- Foot on the end of a drone's landing skid: it takes the knock, grips the ground and closes the tube.
- The skid is a tube, 16 mm outside and 14 inside, cut square. From its end, 49 mm are free before a leg fitting of 20.6 mm diameter.
- That fitting must not touch flat ground while the craft stands.
- It has to stay on in mud and wet grass, yet come off by hand for replacement, with no glue or screws.
- About 110 N at a hard landing, otherwise a quarter of 3 kg.
- Sun, rain, frost.
- Four to a craft, 600 a year.

Rubber gives the grip, the cushion and the fastening at once. EPDM stands sun and frost, and 600 a year justify a simple press mould.

The bore is 15.2 mm, so it stretches by 0.8 mm over the tube and holds by friction along 38 mm. A ledge inside stops the tube's end. The outside is 22 mm across at the end, 1.4 mm more than the leg fitting, which therefore hangs 0.7 mm clear of flat ground; on a hard landing the skid bends and the fitting may touch.

Past the tube the cap closes in a dome that is hollow inside, with a wall of 4.7 mm, so it yields when the skid hits end on. The sleeve tapers by 0.4 mm in radius toward its mouth, which helps it out of the mould; the mould parts at the dome's equator. Eight grooves, up to 1.3 mm deep, run along the sleeve for fingers and mud, and leave 2 mm of rubber under them.

CAD program (FreeCAD, mm):

```python
"""Skid cap. The skid's end bears at z = 0; the dome points to +z."""

import math

import FreeCAD as App
import Part
from FreeCAD import Vector

LEG_D = 16
SKID_CAP_D, SKID_CAP_GRIP, SKID_CAP_DOME, SKID_CAP_BORE, SKID_CAP_GROOVES = 22, 38, 2, 15.2, 8


def dome_arc(radius):
    c = radius * math.sqrt(0.5)
    return Part.Arc(Vector(radius, 0, SKID_CAP_DOME), Vector(c, 0, SKID_CAP_DOME + c),
                    Vector(0, 0, SKID_CAP_DOME + radius)).toShape()


r = SKID_CAP_D / 2
r_in = LEG_D / 2 - 1.7
outline = Part.makePolygon([Vector(x, 0, z) for x, z in (
    (r, SKID_CAP_DOME), (r - 0.4, -SKID_CAP_GRIP + 2), (r - 1.4, -SKID_CAP_GRIP), (SKID_CAP_BORE / 2, -SKID_CAP_GRIP),
    (SKID_CAP_BORE / 2, 0), (LEG_D / 2 - 1.5, 0), (r_in, SKID_CAP_DOME))])
axis_line = Part.makeLine(Vector(0, 0, SKID_CAP_DOME + r_in), Vector(0, 0, SKID_CAP_DOME + r))
profile = Part.Face(Part.Wire(outline.Edges + [dome_arc(r_in), axis_line, dome_arc(r)]))
p = profile.revolve(Vector(0, 0, 0), Vector(0, 0, 1), 360)

groove = Part.makeCylinder(1.6, SKID_CAP_GRIP, Vector(r + 0.2, 0, -8 - SKID_CAP_GRIP))
grooves = [groove.rotated(Vector(0, 0, 0), Vector(0, 0, 1), (i + 0.5) * 360 / SKID_CAP_GROOVES)
           for i in range(SKID_CAP_GROOVES)]

result = p.cut(grooves)
Part.show(result)
```
